Two upright posts behind a vertical grill are joined at the top. The joining piece also holds an arm that steadies the spit, and a frame that is bolted on.

Datum: midway between the posts, at the height of the joining piece's axis.

- Posts: 44.45 mm square tube with 2 mm walls, axes 200 mm apart.
- Arm: the same tube, joined at the middle of the front face. It reaches 582 mm forward and loads its end with 60 N.
- Frame: lies on the top face, 22 mm above the datum, held by two upright M8 screws 57 mm left and right of the middle. It also lies on the arm, where two more screws hold it. It weighs 12 kg, centred 360 mm to the left and 370 mm forward.
- Nothing may stand above the top face.
- No open tube ends, because fat settles here.
- 120 pieces a year.

The posts set the section. The same 44.45 × 2 mm tube in 304 lets all faces run through level. Both ends are sawn at 45° to meet mitred posts, which leaves no open end and nothing above the top face. The tube is 244 mm long on top and 156 mm underneath.

Two 16 mm holes go through top and bottom, 57 mm each side of the middle. They take welded sleeves, so the M8 screws can't crush the 2 mm walls. At that distance they clear the arm's side by 27 mm and the post's inner face by 13 mm. They are drilled in a jig, since the frame has to drop onto them.

The frame's weight gives 42 Nm. Even with the holes left empty that bends the tube to only 13 MPa. The frame's weight also lies forward, which adds 44 Nm to the arm's 35 Nm. Together they twist the tube to about 11 MPa, even if one end takes it all.

The part in CadQuery (millimetres):

```python
"""Post bridge."""

import cadquery as cq

TUBE = 44.45
WALL = 2
TUBE_R = 3
HALF = TUBE / 2
SLEEVE_HOLE = {6: 12.8, 8: 16}
POST_X = 100
BRIDGE_BOLT_X = 57


def box_tube(length, width=TUBE, height=TUBE, wall=WALL, radius=TUBE_R):
    outer = cq.Workplane("XY").box(length, width, height).edges("|X").fillet(radius)
    inner = (
        cq.Workplane("XY")
        .box(length, width - 2 * wall, height - 2 * wall)
        .edges("|X")
        .fillet(radius - wall)
    )
    return outer.cut(inner)


# Side view between the two 45 degree mitres, which cross the tube's axis at the posts
mitred = (
    cq.Workplane("XZ")
    .polyline(
        [
            (-POST_X + TUBE, -TUBE),
            (POST_X - TUBE, -TUBE),
            (POST_X + TUBE, TUBE),
            (-POST_X - TUBE, TUBE),
        ]
    )
    .close()
    .extrude(TUBE, both=True)
)

bolt_holes = (
    cq.Workplane("XY")
    .pushPoints([(-BRIDGE_BOLT_X, 0), (BRIDGE_BOLT_X, 0)])
    .circle(SLEEVE_HOLE[8] / 2)
    .extrude(HALF + WALL, both=True)
)

bridge = box_tube(2 * (POST_X + TUBE)).intersect(mitred).cut(bolt_holes)

result = bridge
```
